A gauge head needs an insulator that carries a live pin through a vacuum wall. It is brazed at about 800 °C and must stay helium tight. Measured from its lower end:

- Lower end: stands on the floor of a metal cup, 6.0 mm bore and 2 mm deep, which is live.
- An earthed metal collar with a 6.0 mm bore, 4 mm long, is brazed round it with its foot at 6.7 mm, and must sit square there.
- Braze gap 0.05 mm on the diameter, after a metal coat of 0.015 mm a side.
- A 2.4 mm pin passes through the middle and needs steadying.
- 3.3 kV DC: vacuum between cup and collar, air above the collar.
- A plug comes down to 21.7 mm.
- Make 2,000 a year.

Alumina takes the braze heat, holds the voltage and gives off no gas. The tube is pressed and fired, and its steps are all open to the outside, with no undercut.

Fired ceramic is not accurate enough for a 0.05 mm braze gap, so both seats are ground true to the bore. They are 5.92 mm: the 6.0 mm bores less the gap and two coats. Between them, from 2.5 to 6.7 mm, the tube stays 7 mm across, and the upper step is the ground shoulder that squares the collar.

The cup ends at 2 mm and the collar starts at 6.7 mm, so 4.7 mm of ceramic separates them in vacuum, or 0.7 kV/mm. The tube is 20 mm long, which stops 1.7 mm short of the plug. The 2.5 mm bore steadies the pin with 0.1 mm play and has a countersink at the top.

The model, in CadQuery:

```python
"""Insulator. Alumina tube whose shoulder squares the collar and whose bore steadies the pin; stock is what the grinder takes off."""

import cadquery as cq

EDGE = 0.3
BRAZE_GAP = 0.05
BODY_H = 78
LAND_BORE, METALLISING = 6, 0.015
COLLAR_H = 8
END_FLOOR = 3
INSULATOR_D, INSULATOR_H, INSULATOR_BORE = 7, 20, 2.5
SHANK_D, SPIGOT_H = LAND_BORE - BRAZE_GAP - 2 * METALLISING, 2.5
DISC_T = 1.5
RING_D = 24
RING_FLAT = 0.3
STEM_H = 14.5
STRIP_T = 0.1
RING_Z = 32.5
STEM_Z = RING_Z + RING_D / 2 - RING_FLAT + STRIP_T
DISC_Z = STEM_Z + STEM_H
END_Z = DISC_Z + DISC_T
INSULATOR_Z, COLLAR_Z = END_Z + END_FLOOR, BODY_H - COLLAR_H
SHANK_Z = COLLAR_Z - INSULATOR_Z
stock = 0

insulator = (
    cq.Workplane("XY")
    .circle(SHANK_D / 2 + stock)
    .extrude(INSULATOR_H)
    .edges("%CIRCLE")
    .chamfer(EDGE + stock)
    .union(
        cq.Workplane("XY", origin=(0, 0, SPIGOT_H))
        .circle(INSULATOR_D / 2)
        .extrude(SHANK_Z + stock - SPIGOT_H)
    )
    .faces(">Z")
    .workplane(origin=(0, 0, INSULATOR_H))
    .cskHole(INSULATOR_BORE, INSULATOR_BORE + 2 * EDGE, 90)
)

result = insulator
```
